Hydraulic hoses run along a drilling boom in two wrapped bundles, each 68 mm thick. As the boom telescopes they must slide lengthwise, yet stay close to the tube.

- The hanger stands on the flat side or underside of a square boom tube. The smallest tube has 165 mm of flat between its corner radii.
- Both bundles pass through, one outside the other.
- Allow 500 N of drag along the boom, at the far end of the opening.
- No loose parts, and no sharp inside corners against the hoses.
- Seven per rig, 420 a year.

One closed loop of plate does the job. It is laser-cut from 12.7 mm S235 and welded to the tube.

The opening is 88 × 153 mm. Two bundles stacked take 136 mm, so they have 17 mm to spare in height and 20 mm in width, enough to slide without wedging. Its 40 mm corner radii are larger than a bundle's own 34 mm, so nothing pinches.

The bundles are dragged across the opening's rims, on both faces of the plate, at every stroke. Left square, as the laser cuts them, the rims would chafe through to the pressure hoses. Both are therefore rounded to a 3 mm radius all the way round, with a rounding cutter, before the hanger is welded on.

Around the opening the strip is 16 mm wide. Drag bends the two legs over their thin direction. Where they become straight, 53 mm above the tube, the moment is 500 N × 113 mm = 57 Nm. The modulus is 32 × 12.7²/6 = 860 mm³, or 821 with the rims rounded, so the stress is 69 MPa, well under 235.

The foot widens to 150 mm for a longer weld, and still fits the 165 mm flat of the smallest tube.

The model, in CadQuery:

```python
"""Hose hanger."""

import cadquery as cq

T13 = 12.7


def make_hose_hanger():
    """The hose bundles slide over the opening's rims, which are rounded on both faces."""
    blank = (
        cq.Workplane("XY")
        .polyline([(75, 0), (60, 40), (60, 182), (-60, 182), (-60, 40), (-75, 0)])
        .close()
        .extrude(T13 / 2, both=True)
        .edges("|Z")
        .edges(">Y")
        .fillet(56)
    )
    opening = (
        cq.Workplane("XY", origin=(0, (13 + 166) / 2, 0))
        .box(88, 166 - 13, 2 * T13)
        .edges("|Z")
        .fillet(40)
    )
    rims = cq.selectors.BoxSelector((-45, 12, -T13), (45, 167, T13), boundingbox=True)
    return blank.cut(opening).faces("|Z").edges(rims).fillet(3)


result = make_hose_hanger()
```
